Something has to keep the rollers of a joint bearing apart, so that neighbours turning against each other do not rub. There are 36 rollers, 5 mm in diameter and 4.8 mm long, on a 70 mm circle. Each lies at 90° to the next, and one of your parts goes into every gap.

With the rollers evenly spread, 1.078 mm is free between facing roller surfaces, measured through the part's centre. The two grooves form a square channel 5 mm across its flats, centred on the circle and standing on its corner, with one corner toward the bearing's axis. When seated between its rollers, the part's centre lies 0.4 mm inside that circle.

Parts are fed in one at a time through an 8 mm radial hole. They must not jam the row, and must never turn over once it is full. They carry only the light push between rollers, in grease, at 0 to 40 °C and output speeds up to 54 rpm.

At 36 per bearing, we need 180,000 a year.

At 180,000 a year and with only a light push to carry, a moulded PA6 piece is the obvious choice. The mould parts through the middle of the web, so each half forms one cradle and there are no undercuts.

The part is a disc 4.2 mm across and 2 mm thick, with a cradle in each face. The cradles are crossed, like the two rollers they hold. Their 2.6 mm radius is 0.1 mm more than the roller's, so the roller turns freely and grease can enter. The diameter fits the 5 mm channel even with the disc seated 0.4 mm inside the roller circle.

The web decides whether the row works. At 1.03 mm it leaves 36 x (1.078 - 1.03) = 1.7 mm of play in the full row, enough to keep it from jamming. To turn over, a disc would need 4.2 - 1.03 = 3.2 mm, which is more than the row has.

Any error in the web counts 36 times, though. If the webs come out 0.05 mm too thick, no play is left; if 0.05 mm too thin, there is 3.5 mm and a disc can turn over. The mould must therefore hold the web to 1.03 ± 0.03 mm, measured once the PA6 has taken up moisture from room air. The play then stays between 0.6 and 2.8 mm.

The model, in build123d:

```python
"""Spacer."""

from build123d import *

SPACER_D, SPACER_T, SPACER_CRADLE_R = 4.2, 2, 2.6
SPACER_WEB = 1.03                                   # leaves 1.7 of play in the row, too little for a spacer to turn over

# A disc with a cradle on each side, crossed like its two rollers
with BuildPart() as spacer:
    Cylinder(SPACER_D / 2, SPACER_T)
    for side, turn in ((1, (90, 0, 0)), (-1, (0, 90, 0))):
        with Locations((0, 0, side * (SPACER_WEB / 2 + SPACER_CRADLE_R))):
            Cylinder(SPACER_CRADLE_R, 2 * SPACER_D, rotation=turn, mode=Mode.SUBTRACT)

result = spacer.part
```
